If the drive of a motion platform's leg fails, its ball nut runs back along the screw and this part must stop it. The leg brings 410 J and a steady push of 19.7 kN, its motor may drive on for a moment, and other metal parts meet after 35 mm. The datum is a fixed flat face 112 mm across, with a locating lip 79.8 mm in diameter and 2 mm high. The parked nut's flange, 110 mm across, stands 80.6 mm from it. The nut's body, 75 mm in diameter, reaches 42 mm back from the flange and must pass freely. All this happens inside a barrel of 115 mm bore, with some grease about. It is replaced after a crash; 240 a year are built in.

A ring uses the space between the nut's body and the barrel. It is 80 mm inside, 102 outside and 80 high, which leaves 0.6 mm to the parked flange.

In TPU of 60 Shore D I estimate a stiffness of 2.95 kN/mm. Stopping takes 25 mm: the ring stores ½ × 2.95 × 25² = 920 J, against 410 + 19.7 × 25 = 900 J. The force is then about 73 kN, or 23 MPa on the ring's 3,145 mm². If the motor drives on, I estimate up to 33 mm and 97 kN.

Rubber-like material keeps its volume, so it needs room to bulge. The gap between nut and barrel has 5,970 mm². The ring fills it at 80 × 3,145 / 5,970 = 42 mm high, after 38 mm of travel, just beyond the 35 mm allowed. A thicker ring would go solid sooner.

It is turned from tube stock, which needs no mould. It is glued to the fixed face, because the lip only centres it. A loose ring could slide off the lip and drop 6.5 mm onto the barrel's wall, and the nut's body, with 2.5 mm of room all round, would then strike it.

The model, in FreeCAD:

```python
"""Rear bumper."""

import FreeCAD as App
import Part
from FreeCAD import Vector

EDGE = 0.5
REAR_BUMPER = (80, 102, 80)


def contour(*corners):
    """A turned outline as (radius, z), from corners (diameter, z) or (diameter, z, chamfer) in order round the section."""
    points, out = [Vector(c[0] / 2, c[1], 0) for c in corners], []
    for k, (corner, p) in enumerate(zip(corners, points)):
        neighbours = (points[k - 1], points[(k + 1) % len(points)])
        out += [p + (q - p).normalize() * corner[2] for q in neighbours] if len(corner) > 2 else [p]
    return [(round(p.x, 4), round(p.y, 4)) for p in out]


def tube(bore, outside, length, edge=EDGE):
    return contour((bore, 0, edge), (outside, 0, edge), (outside, length, edge), (bore, length, edge))


def spin(profile):
    points = [Vector(r, 0, z) for r, z in profile]
    face = Part.Face(Part.makePolygon(points + points[:1]))
    return face.revolve(Vector(0, 0, 0), Vector(0, 0, 1), 360)


profile = tube(*REAR_BUMPER)

result = spin(profile)
Part.show(result)
```
